- Turning shell of a drone's lift motor: it joins magnets, shaft and rotor.
- Datum: underside of the shaft's flange, z = 0, up positive.
- Shaft: flange 44 mm across with four M5 threads on a 30 mm circle; below it a 12 mm pilot, which also centres the rotor.
- Magnet ring: 108 mm outside, z 15 to 51, with two 3.1 mm pin holes opposite each other at z 33. Fixed windings inside it reach down to z = 10.
- Rotor: carbon, hub 48 mm across, clamped from below by the same four M5.
- A fan wheel, 108 mm across and 7 high, sits between shell and rotor on three M3, on an 88 mm circle. It draws 10 L/s down through the motor.
- 38 N m peak, 3700 rpm. Outside diameter up to 125 mm.
- Rain. Four per aircraft, 160 a year.

Magnets, shaft and rotor must run true to each other, so I turn the shell from one billet of 6061.

The middle is a solid boss, 9 mm thick, squeezed between shaft flange and rotor hub. The rotor's loads pass straight through it and don't bend the shell. It stands 8 mm below the floor, so the 7 mm fan clears the rotor. A shallow recess takes the shaft's flange.

The floor is 4 mm thick. Six 18 mm holes give the air 1530 mm², so 10 L/s passes at 6.5 m/s, and the three fan threads lie between them.

A ledge at z 15 stops the magnet ring. Round the ring the wall is 2 mm, 112 mm outside. Two 3 mm pins key the ring as well as adhesive; at 38 N m each takes about 350 N. Black paint keeps off the rain. Ring seat, pilot bore, pin holes, threads and both clamped faces of the boss are masked: the ring has only 0.04 mm of room all round, and paint under the M5 joint would creep and slacken it. Bare aluminium would corrode against the wet carbon rotor, so before painting the shell is anodised 10 µm thick and sealed, with the pin holes plugged. That layer is hard, and grows only 0.005 mm into the ring's room.

CAD program (CadQuery, mm):

```python
"""Bell. z = 0 lies 72 mm above the brief's datum, so the underside of the shaft's flange is at z = -72; up is positive in both."""

import cadquery as cq

PIN_PRESS_D = 2.98  # reamed, for an ISO 2338 3 m6 pin
STACK_Z = (-57, -21)
MAGNET_D = 108
BELL_D, BELL_TOP, BELL_FLOOR, BELL_BOSS, VENTS = 112, -19, (-73, -69), -81, (6, 18, 72)  # count, diameter, circle
SHAFT_FLANGE = (44, -72, -65)
PILOT_D = 12
HUB = (48, 20)
HUB_PCD = 30
FAN_PCD = 88
RING_PIN_Z = -39


def turned(profile):
    """A body of revolution about z, from its corners (radius, z)."""
    return cq.Workplane("XZ").polyline(profile).close().revolve(360, (0, 0), (0, 1))


BELL_OUT = [(BELL_D / 2 - 0.4, BELL_TOP), (BELL_D / 2, BELL_TOP - 0.4), (BELL_D / 2, BELL_FLOOR[0] + 6), (BELL_D / 2 - 6, BELL_FLOOR[0]), (HUB[0] / 2 + 2, BELL_FLOOR[0]),
            (HUB[0] / 2, BELL_FLOOR[0] - 2), (HUB[0] / 2, BELL_BOSS)]
BELL_IN = [(PILOT_D / 2, BELL_BOSS), (PILOT_D / 2, SHAFT_FLANGE[1] - 0.3), (PILOT_D / 2 + 0.3, SHAFT_FLANGE[1]), (SHAFT_FLANGE[0] / 2 + 0.5, SHAFT_FLANGE[1]), (SHAFT_FLANGE[0] / 2 + 0.5, BELL_FLOOR[1]),
           (MAGNET_D / 2 - 5.5, BELL_FLOOR[1]), (MAGNET_D / 2 - 1.5, BELL_FLOOR[1] + 4), (MAGNET_D / 2 - 1.5, STACK_Z[0]), (MAGNET_D / 2 + 0.04, STACK_Z[0]),
           (MAGNET_D / 2 + 0.04, BELL_TOP - 0.4), (MAGNET_D / 2 + 0.44, BELL_TOP)]


def make_bell():
    boss = cq.Workplane("XY", origin=(0, 0, BELL_BOSS))
    floor = cq.Workplane("XY", origin=(0, 0, BELL_FLOOR[0]))
    ring_pins = cq.Workplane("YZ", origin=(0, 0, RING_PIN_Z))
    return (
        turned(BELL_OUT + BELL_IN)
        # hub screws
        .copyWorkplane(boss)
        .polarArray(HUB_PCD / 2, 45, 360, 4)
        .circle(5.3 / 2)
        .cutBlind(11)
        # vents
        .copyWorkplane(floor)
        .polarArray(VENTS[2] / 2, 0, 360, VENTS[0])
        .circle(VENTS[1] / 2)
        .cutBlind(6)
        # fan threads, M3, drawn at their major diameter
        .copyWorkplane(floor)
        .polarArray(FAN_PCD / 2, 30, 360, 3)
        .circle(3 / 2)
        .cutBlind(6)
        # ring pins, through the wall on both sides
        .copyWorkplane(ring_pins)
        .circle(PIN_PRESS_D / 2)
        .cutBlind(BELL_D, both=True)
    )


result = make_bell()
```
